Behind a robot's shoulder cover a gap stays open round the waist motor. Close it, so that fingers and falling scraps stay out.

Origin on the waist axis at the robot's foot; X forward, Y left, Z up, mm.
- The turret's floor lies at Z 262. The cover's lower edge lies at Z 351 to 358 behind X 50; forward of that it slopes down to Z 291 at X 140, and there the guard may stand inside the cover. The inside of this edge lies at Y 178 at X −120, Y 188 at X −10 and Y 179 at X 86.
- The motor's flange reaches out to Y 154 and back to X −154.
- Two cast lugs have faces at Y 158, with M5 threads at X −10 and −120, Z 274.
- Two 16 mm posts stand at (X 109, Y 84) and (X −175, Y 16), up to Z 288.
- People may lean on it. It turns with the robot and comes off from the left for access to the motor.
- 2,000 robots a year.

A strip that wraps round the motor, with a shelf welded along its outside, closes the gap with one piece. Both are 3 mm DC01 sheet, laser cut and folded with 3 mm inner radius, the strip at three upright bends and the shelf at two. They are welded together, then painted. Steel of this grade folds and welds cleanly, and no form tool is needed.

The strip stands from Z 263 to 353: 1 mm over the floor, and close under the cover's rear edge. Its long side lies flat on the two lugs at Y 158, 4 mm clear of the motor's flange, and two M5 screws hold it there.

From the lugs both ends run free, one forward and one round the back. Leaned on, they would bend inward. They therefore pass about 1 mm outside the two posts, which catch them after that small movement. This saves two screws that would be hard to reach.

The strip alone would not keep fingers out. The cover's edge stands 17 to 27 mm outside the long side, over 50 mm outside the forward run and up to 11 mm outside the back, so a hand could reach up between them and over the strip. The shelf closes this slot. It reaches out under the cover's wall and follows the cover's edge, 3 to 5 mm below it: nearly level behind X 46, then sloping down.

Forward of X 140 the cover's edge drops to the floor. There the shelf folds down too, and the strip's forward end runs on to X 140, which leaves about 5 mm to the cover at most. As the shelf lies wholly below the edge, the cover still comes off to the left over it.

The model, in FreeCAD:

```python
"""Turret guard."""

import math

import FreeCAD as App
import Part
from FreeCAD import Vector

CENTRE = (0, 0)
CLEAR = {3: 3.4, 4: 4.5, 5: 5.5, 6: 6.6, 8: 9, 10: 11, 12: 13.5, 16: 18}


def spot(axis, uv, level):
    """The point at a level along an axis; uv are the other two coordinates in their order."""
    u, v = uv
    return Vector(*{"X": (level, u, v), "Y": (u, level, v), "Z": (u, v, level)}[axis])


def inward(corners):
    """The inward normal of each edge of a polygon."""
    points = [Vector(c[0], c[1], 0) for c in corners]
    edges = list(zip(points, points[1:] + points[:1]))
    hand = math.copysign(1, sum(a.cross(b).z for a, b in edges))
    return [Vector(0, 0, hand).cross((b - a).normalize()) for a, b in edges], hand


def rounded(corners, inset=0.0):
    """Each corner (u, v, radius) as one point, or as start, middle and end of its arc; inset moves the edges in."""
    normals, hand = inward(corners)
    out = []
    for k, (u, v, radius) in enumerate(corners):
        a, b = normals[k - 1], normals[k]
        mitre = (a + b) * (1 / (1 + a.dot(b)))
        corner = Vector(u, v, 0) + mitre * inset
        convex = math.copysign(1, a.cross(b).z * hand)
        r = convex * max(radius - convex * inset, 1)
        arc = [corner + (mitre - n) * r for n in (a, (a + b).normalize(), b)]
        out.append([(p.x, p.y) for p in (arc if radius else [corner])])
    return out


def outline(axis, level, corners, inset=0.0):
    """The face of a polygon with round corners, square to an axis."""
    turns = [[spot(axis, p, level) for p in turn] for turn in rounded(corners, inset)]
    edges = []
    for turn, following in zip(turns, turns[1:] + turns[:1]):
        if len(turn) == 3:
            edges.append(Part.Arc(*turn).toShape())
        edges.append(Part.LineSegment(turn[-1], following[0]).toShape())
    return Part.Face(Part.Wire(edges))


def prism(axis, corners, start, end, inset=0.0):
    return outline(axis, start, corners, inset).extrude(spot(axis, CENTRE, end - start))


FLOOR_TOP = 262
GUARD_FACE = 158
GUARD_SCREWS = [(-10, 274), (-120, 274)]
GUARD_PATH = [(139, 76.7), (17, GUARD_FACE + 1.5), (-143, GUARD_FACE + 1.5), (-185.5, 94), (-185.5, 5)]
GUARD_TOP = 353
# The welded shelf, from the left, from above and from the front. It keeps 3 to 5 below the cover's edge, and its rim ends under the cover's wall
SHELF_SIDE = [(137.5, 200, 0), (137.5, 287, 6), (46, 348, 6), (-230, 353.6, 0), (-230, 200, 0)]
SHELF_RIM = [(-200, 5, 0), (-190, 92, 0), (-172, 140, 0), (-153, 174, 15), (-60, 186.5, 0), (50, 189, 0), (111, 173, 15), (142, 107.5, 0),
        (142, 76.7, 0)]
SHELF_FRONT = [(0, FLOOR_TOP + 1, 0), (76, FLOOR_TOP + 1, 0), (114, 283, 0), (250, 283, 0), (250, 360, 0), (0, 360, 0)]

t, points = 3, [Vector(x, y, 0) for x, y in GUARD_PATH]
left = [Vector(0, 0, 1).cross((b - a).normalize()) for a, b in zip(points, points[1:])]
sides = {1: [], -1: []}
for p, a, b in zip(points, left[:1] + left, left + left[-1:]):
    for hand, corners in sides.items():
        corner, turn = p + (a + b) * (hand * t / 2 / (1 + a.dot(b))), a.cross(b).z * hand
        corners.append((corner.x, corner.y, 0 if abs(turn) < 1e-9 else t if turn > 0 else 2 * t))

shelf = prism("Y", SHELF_SIDE, 0, 200)
shelf = shelf.cut(prism("Y", SHELF_SIDE, -1, 201, t))
shelf = shelf.common(prism("Z", [(*p, 0) for p in GUARD_PATH] + SHELF_RIM, 250, 360))
shelf = shelf.common(prism("X", SHELF_FRONT, -250, 200))

part = prism("Z", sides[1] + sides[-1][::-1], FLOOR_TOP + 1, GUARD_TOP)
for at in GUARD_SCREWS:
    part = part.cut(Part.makeCylinder(CLEAR[5] / 2, 2 * t, spot("Y", at, GUARD_FACE + 1.5 - t), Vector(0, 1, 0)))

result = part.fuse(shelf).removeSplitter()
Part.show(result)
```
